Along the lower edge of a submersible's aft fairing the skin is 3 mm sheet, which bends when it is knocked. A strip under that edge is to take the knocks first. It also has to carry a short rail ahead of the main one.

Distances run forward from the aft end of the main rail, and outboard from the centre line.
- Fairing edge: through (-135, 1137), (-55, 1155), (1639, 1155) and (2305, 1098). Another strip begins at 2315, with its outer edge at 1106.
- Main rail: 0 to 1630, its faces at 1145.6 and 1152.
- Short rail: 1645 to 2290, its outer face 3 inside the fairing edge, 75 high and 6.35 thick, about 2.4 kg; it has no other support until its panel is fitted.
- Both rails stand on the strip and are steel.

Sea water; two a year, one a side.

The edge bends in plan at two places but stays level, so the strip is cut from flat plate in one piece, 2447 long, and needs no folding. Turned over, it fits the other side. S355 lets it be welded to both rails.

It is 25.4 wide. Its inner edge lies under the main rail's inner face, and its outer edge stands 16 outside the fairing as far as the forward bend. From there this shrinks to 8, as the strip runs in to end 3 short of the next one and in line with it; a quay or boat still meets steel before sheet.

Thickness is 6.35. Ahead of the main rail the strip is a cantilever: its own weight and the short rail make about 10.9 N m, and 10,900 / 171 mm³ gives 64 MPa at the gap between the rails. That holds until the panel is on.

The part in CadQuery (millimetres):

```python
"""Aft lip. Runs under the fairing's lower edge. The aft end of the main rail is at x = 1955; y runs outboard from the centre line, and z = 0 is the middle of the plate."""

import cadquery as cq

SKIN = 3.04
PLATE_6 = 6.35
S1 = 1950
S2 = 3590
S3 = 4270
WIDEST = 1090
SEAM = 3
BLISTER_Y = 1155
LIP_OUT = 16
LIP_AFT = 1820


edge = [(LIP_AFT, BLISTER_Y - 18), (S1 - 50, BLISTER_Y), (S2, BLISTER_Y), (S3 - SEAM, WIDEST)]
outer = [(x, y + LIP_OUT) for x, y in edge]
inner = [(x, y - SKIN - PLATE_6) for x, y in edge[::-1]]

result = cq.Workplane("XY").polyline(outer + inner).close().extrude(PLATE_6 / 2, both=True)
```
